This bar rocks the body of a wooden animal. An eccentric in the base moves its foot, and its upper end is pinned in the body. It is in plain view between the two. 400 a year, indoors.

Datum: the eccentric journal's centre, with the bar's length upward.
- Journal: steel, Ø9.94, 2.2 mm long between two shoulders of Ø14 and Ø15
- Upper pivot: Ø2.45 pin, parallel to the journal, 116.7 mm up, in a fork 2.1 mm wide
- The bar passes a slot 14 × 3 mm in the wooden top, 21 to 27 mm up, while its foot circles at 2.2 mm radius
- Load: 20 N push or pull at mid stroke; more near the ends of the stroke if the animal is held
- 20 cycles a minute

The fork sets the thickness: 2 mm sheet leaves 0.1 mm of play. Everything else is a flat outline, so I laser-cut it from half-hard brass C260, which also polishes well where it shows. The laser leaves the strap's bore undersize. Strap and upper eye are then reamed to Ø10 and Ø2.5.

The strap is Ø15 outside, a 2.5 mm wall round the journal. The bar is 4.5 mm wide, which leaves 1 mm beside the upper eye and room to swing in the slot. R3 fillets join bar and strap.

Buckling would be across the thin way: π² × 110,000 × 3 / 116.7² is about 240 N, twelve times the mid-stroke load. That margin is wanted, since a held animal is pushed harder near dead centre. Pressure on the journal is only 20/(10 × 2) = 1 MPa.

The part in build123d (millimetres):

```python
"""Front bar, drawn lying flat: its length runs along +x from the journal's centre, its thickness from z = 0 up."""

from build123d import *

FOOT_H = 2
TOP = FOOT_H + 70
BAR_W = 4.5
BAR_T = 2
MODULE = 0.5
WHEEL_TEETH = 44
CRANK_X, SHAFT_Z = -33.5, TOP - 28
CAM_X = CRANK_X + MODULE * WHEEL_TEETH
THROW = 2.2
JOURNAL_D = 10
CAM_ANGLE = 3.5 * 360 / WHEEL_TEETH
STRAP_D = 15
BODY_AT, PITCH = (21, TOP + 79), 12
FRONT_PIVOT = (-27.5, 5.1)
PIVOT_EYE = 2.5


def point(frame, x=0.0, y=0.0, z=0.0):
    return (frame * Pos(x, y, z)).position


BODY = Pos(BODY_AT[0], 0, BODY_AT[1]) * Rot(0, PITCH, 0)
CAMSHAFT = Pos(CAM_X, 0, SHAFT_Z) * Rot(0, -CAM_ANGLE, 0)
JOURNAL_AT, FRONT_PIN_AT = point(CAMSHAFT, THROW), point(BODY, FRONT_PIVOT[0], 0, FRONT_PIVOT[1])
FRONT_BAR_L = (FRONT_PIN_AT - JOURNAL_AT).length


def strip(points, width):
    """A flat strip with round ends through points."""
    with BuildSketch(mode=Mode.PRIVATE) as band:
        for a, b in zip(points, points[1:]):
            SlotCenterPoint(((a[0] + b[0]) / 2, (a[1] + b[1]) / 2), b, width)
    return band.sketch


def front_bar_outline():
    with BuildSketch(mode=Mode.PRIVATE) as bar:
        add(strip([(0, 0), (FRONT_BAR_L, 0)], BAR_W))
        Circle(STRAP_D / 2)  # the strap round the eccentric
        fillet(vertices().filter_by(lambda v: 0 < v.X < STRAP_D and abs(v.Y) > 1), 3)
    return bar.sketch


shape = front_bar_outline()
thickness = BAR_T
holes = [((0, 0), JOURNAL_D), ((FRONT_BAR_L, 0), PIVOT_EYE)]

with BuildPart() as piece:
    with BuildSketch():
        add(shape)
        for at, d in holes:
            with Locations(at):
                Circle(d / 2, mode=Mode.SUBTRACT)
    extrude(amount=thickness)

result = piece.part
```
